- The moving plate of a spring-applied brake. It slides 0.15 mm when new and 0.25 when worn; z = 0 is the face toward the friction disc.
- Disc: 2.5 mm thick, lining from 40 to 46 mm diameter, pressed with 257 N.
- Magnet on the other side: 58 mm across, inner pole 14 to 26 mm, outer pole from 43 mm. Six springs push from it at R25.2.
- Three fixed posts, 5 mm across, R26 at 15°, 135°, 255°. They are 6.55 mm long, from the magnet to the fixed plate beyond the disc. They guide the plate and take its half of 5 N m, with at most 0.4 degrees of play.
- A 13.2 mm shaft turns through the middle.
- Leads pass in channels 7 mm wide on R29.5, from 51° to 69° and at 105°.
- The gap must need no shims. 5,000 a year.

It has to carry flux, resist rubbing and be true in thickness. DC01 is soft magnetically. It is blanked, ground on its faces, and then nitrocarburised for a hard skin against the lining and posts. That skin is only about 0.02 mm deep, so grinding must come first, and allow for a few microns of growth; plating would spoil the gap. The posts leave a gap of 6.55 - 2.5 - 3.9 = 0.15 mm.

At 3.9 mm the section round the inner pole is 2π x 13 x 3.9 = 319 mm², against 377 mm² of pole, so the flux is only a little denser here.

Three open notches, 5.15 mm wide, ride on the posts. Their play is 0.15 / 26, or 0.33 degrees, and each takes 2.5 N m / (3 x 0.026 m) = 32 N. They end 23.1 mm from the centre, just outside the lining, so the rubbing face stays whole.

The 58 mm rim matches the magnet and has the same lead channels, with their outer corners rounded. The 14 mm bore clears the shaft by 0.4.

The model, in FreeCAD:

```python
"""Armature."""

import FreeCAD as App
import Part
from FreeCAD import Vector
from math import cos, hypot, radians, sin

PHASE_ANGLES, SWITCH_ANGLE = (51, 60, 69), 105
BRAKE_D = 58
BRAKE_BORE = 14
ARMATURE_T = 3.9
SPACER_NOTCH = 5.15
SPACER_R, SPACER_ANGLES = 26, (15, 135, 255)
CHANNEL_R, CHANNEL_W = 29.5, 7  # the stator's sleeved leads pass the brake in two channels

Z = Vector(0, 0, 1)


def polar(radius, angle):
    return Vector(radius * cos(radians(angle)), radius * sin(radians(angle)), 0)


def lead_channels():
    start, middle, end = PHASE_ANGLES
    r = CHANNEL_W / 2
    inner, outer = CHANNEL_R - r, CHANNEL_R + r
    slot = Part.Wire([
        Part.Arc(polar(inner, start), polar(inner, middle), polar(inner, end)).toShape(),
        Part.Arc(polar(inner, end), polar(CHANNEL_R, end) + polar(r, end + 90), polar(outer, end)).toShape(),
        Part.Arc(polar(outer, end), polar(outer, middle), polar(outer, start)).toShape(),
        Part.Arc(polar(outer, start), polar(CHANNEL_R, start) + polar(r, start - 90), polar(inner, start)).toShape(),
    ])
    return [
        Part.Face(slot).extrude(Z * ARMATURE_T),
        Part.makeCylinder(r, ARMATURE_T, polar(CHANNEL_R, SWITCH_ANGLE)),
    ]


def spacer_notch(angle):
    r = SPACER_NOTCH / 2
    x1, x2 = SPACER_R + 2.7 - 3, SPACER_R + 2.7 + 3
    slot = Part.Wire([
        Part.LineSegment(Vector(x1, -r, 0), Vector(x2, -r, 0)).toShape(),
        Part.Arc(Vector(x2, -r, 0), Vector(x2 + r, 0, 0), Vector(x2, r, 0)).toShape(),
        Part.LineSegment(Vector(x2, r, 0), Vector(x1, r, 0)).toShape(),
        Part.Arc(Vector(x1, r, 0), Vector(x1 - r, 0, 0), Vector(x1, -r, 0)).toShape(),
    ])
    notch = Part.Face(slot).extrude(Z * ARMATURE_T)
    notch.rotate(Vector(0, 0, 0), Z, angle)
    return notch


def notched_disc(diameter, guides):
    disc = Part.makeCylinder(diameter / 2, ARMATURE_T)
    disc.rotate(Vector(0, 0, 0), Z, guides[0])  # the rim's seam falls in a notch
    for tool in lead_channels() + [spacer_notch(angle) for angle in guides]:
        disc = disc.cut(tool)
    disc = disc.removeSplitter()
    corners = [
        e for e in disc.Edges
        if isinstance(e.Curve, Part.Line)
        and abs(e.Length - ARMATURE_T) < 0.01
        and hypot(e.CenterOfMass.x, e.CenterOfMass.y) > diameter / 2 - 0.01
    ]
    return disc.makeFillet(1.2, corners)


armature = notched_disc(BRAKE_D, SPACER_ANGLES)
armature = armature.cut(Part.makeCylinder(BRAKE_BORE / 2, ARMATURE_T))

result = armature
Part.show(result)
```
